- 20 a year.
- Holds the folded mast of a seabed crawler in transport.
- Datum: the middle of a post's top face, 36 x 30. The post has a pocket there, 20.6 x 16.6 and 6.5 deep, and an M6 screw comes up through its middle and ends 14 above the face.
- Mast: a tube of 40, lying along the vehicle. Its axis passes 45 to one side of the post and 78 above its top. It comes down from above and must be centred without force.
- A tether of 7 is strapped along the mast. At the fork it comes to lie under the tube, on the post's side.
- A rubber strap, fixed low on the post, is drawn over the mast and hooked on at the far side.
- Load: 100 N down and 100 N sideways, from jolts.
- Sun, salt water, sand.

The mast lies 45 mm beside its post, so the fork is a bent shape with a slanting neck. Printing in nylon powder makes it in one piece without a mould, lying on its side.

Two horns, 18 x 24 in section, stand 44 apart. Knobs on their tips and fins inside leave 40.4 for the 40 mm tube. Printed nylon this thick doesn't yield like a snap, so the strap does the holding; two barbs on the far horn catch it. It must pass beside the knobs and lie on the tube: drawn over them, it runs 29 mm above the tube and lets the mast hop.

The bend leaves 2 mm under the tube, and the tether is 7 mm thick: on a plain bend the mast would crush it and not seat. So a channel 10 wide crosses the bend where the tether comes to lie, on the post's side, and leaves it 11 mm between tube and floor. Its walls are upright, so the tether sinks into it as the mast comes down. It lies between two fins, which still bear the tube. Beside it 9 mm of the bend's 18 remain: 100 N sideways at the tube's axis, 26 above the channel's floor, bends them with 2.6 N m, to about 8 MPa.

A spigot 20 x 16 keys the fork in the post's pocket. The M6 ends in a steel barrel nut, pushed in from the side through a 10.4 hole.

The two loads tip the fork with 100 x 45 + 100 x 78 = 12.3 N m. Over half the post's width, 18 mm, the screw pulls with 0.7 kN, and the nut presses on the nylon with about 7 MPa.

The part in build123d (millimetres):

```python
"""Cradle fork."""

from typing import NamedTuple
from build123d import *

POST = (36, 30)
FORK_X, FORK_R, FORK_Z, FORK_TIP, FORK_BAR, FORK_T = 45, 22, 78, 113, 18, 24
FORK_KNOB, FORK_GAP = 13.9, 40.4  # the knobs and fins of a printed fork don't yield, so they stand clear of the mast
CHANNEL_X, CHANNEL_W, CHANNEL_TOP, CHANNEL_FLOOR = -16, 10, -5, -26  # room for the tether; its places are from the mast's axis
CLEARANCE = {3: 3.4, 4: 4.5, 5: 5.5, 6: 6.6, 8: 9}
CAP_HEAD = {3: 5.5, 4: 7, 5: 8.5, 6: 10, 8: 13}
UP = (0, 0, 1)
SOUTH = (0, -1, 0)


class Holes(NamedTuple):
    """Like holes that enter at the points and run along one way."""
    points: list
    along: tuple
    d: float
    depth: float
    blind: bool = False
    tap: float = 0
    tap_depth: float = 0
    pitch: float = 0
    sink: float = 0
    counter: tuple = ()
    ream: bool = False


def clear(m, points, along, depth, sunk=False, counter=0):
    return Holes(points, along, CLEARANCE[m], depth, sink=round(2.24 * m, 2) * sunk, counter=(CAP_HEAD[m] + 1, counter) if counter else ())


def both(v):
    return (-v, v)


def mouths(holes, sunk=0):
    """Each hole's place, its Z pointing out of the hole."""
    way = Vector(holes.along).normalized()
    return [Location(Plane(Vector(p) + way * sunk, z_dir=-way)) for p in holes.points]


def half_section(points):
    """The face between the points (radius, z), ready to revolve."""
    with BuildSketch(Plane.XZ) as section:
        Polygon(*points, align=None)
    return section.sketch


def drill(*groups):
    """Cuts holes in the part that is being built."""
    for h in groups:
        r = h.d / 2
        wall = [(r, 0)]
        if h.tap:
            wall = [(h.tap / 2, 0), (h.tap / 2, -h.tap_depth)] + [(r, -h.tap_depth)] * h.blind
        elif h.sink:
            wall = [(h.sink / 2, 0), (r, r - h.sink / 2)]
        elif h.counter:
            wall = [(h.counter[0] / 2, 0), (h.counter[0] / 2, -h.counter[1]), (r, -h.counter[1])]
        if h.blind or not h.tap:
            wall.append((r, -h.depth))
        cutter = Solid.revolve(half_section([(0, 0), *wall, (0, -h.depth - 0.6 * r * h.blind)]).face(), 360, Axis.Z)
        with Locations(*mouths(h)):
            add(cutter, mode=Mode.SUBTRACT)


def slab(length, width, radius, x=0, z=0):
    with BuildSketch(Plane.XY.offset(z)) as outline:
        with Locations((x, 0)):
            RectangleRounded(length, width, radius)
    return outline.sketch


POST_SPIGOT, BARREL_D, BARREL_L, BARREL_Z = (20, 16, 6), 10, 16, 8

bend = FORK_R + FORK_BAR / 2
with BuildPart() as fork:
    with BuildLine(Plane.XZ) as horns:
        Line((FORK_X - bend, FORK_TIP), (FORK_X - bend, FORK_Z))
        CenterArc((FORK_X, FORK_Z), bend, 180, 180)
        Line((FORK_X + bend, FORK_Z), (FORK_X + bend, FORK_TIP))
    sweep(slab(FORK_BAR, FORK_T, 6, FORK_X - bend, FORK_TIP), horns.wire())
    loft([slab(44, FORK_T + 4, 7, -1, 11), slab(34, FORK_T - 2, 7, FORK_X - 11, FORK_Z - bend + 3)])
    extrude(slab(48, POST[1] + 4, 5, -1), amount=11)
    with Locations(*[(FORK_X + x, 0, FORK_TIP) for x in both(FORK_GAP / 2 + FORK_KNOB)]):
        Sphere(FORK_KNOB)
    with BuildSketch(Plane.XZ):  # fins that centre the mast, and two barbs for the strap
        with Locations((FORK_X, FORK_Z)):
            with Locations(*[(x, 12) for x in both(FORK_GAP / 2 + 3.5)], *[(bend + FORK_BAR / 2, z) for z in (6, 18)]):
                RegularPolygon(3.5, 4)
            with PolarLocations(FORK_GAP / 2 + 3.5, 4, 195, 200):
                RegularPolygon(3.5, 4)
    extrude(amount=4, both=True)
    for side in both(1):  # a groove runs down each face of the horns
        with BuildSketch(Plane.XZ.offset(side * (FORK_T / 2 - 1.2))):
            with Locations((FORK_X, FORK_Z)):
                Circle(bend + 1.5)
                Circle(bend - 1.5, mode=Mode.SUBTRACT)
                Rectangle(4 * bend, 2 * bend, align=(Align.CENTER, Align.MIN), mode=Mode.SUBTRACT)
                with Locations(*[(x, 0) for x in both(bend)]):
                    Rectangle(3, FORK_TIP - FORK_Z - FORK_KNOB, align=(Align.CENTER, Align.MIN))
        extrude(amount=side * 4, mode=Mode.SUBTRACT)
    with BuildSketch(Plane.XZ):  # the tether sinks into this upright channel, between two fins, as the mast comes down
        with Locations((FORK_X + CHANNEL_X, FORK_Z + (CHANNEL_TOP + CHANNEL_FLOOR) / 2)):
            SlotOverall(CHANNEL_TOP - CHANNEL_FLOOR, CHANNEL_W, rotation=90)
    extrude(amount=FORK_T, both=True, mode=Mode.SUBTRACT)
    extrude(slab(POST_SPIGOT[0], POST_SPIGOT[1], 2), amount=-POST_SPIGOT[2])
    drill(clear(6, [(0, 0, -POST_SPIGOT[2])], UP, 23), Holes([(0, POST[1], BARREL_Z)], SOUTH, BARREL_D + 0.4, POST[1] + BARREL_L / 2 + 0.3))

result = fork.part
```
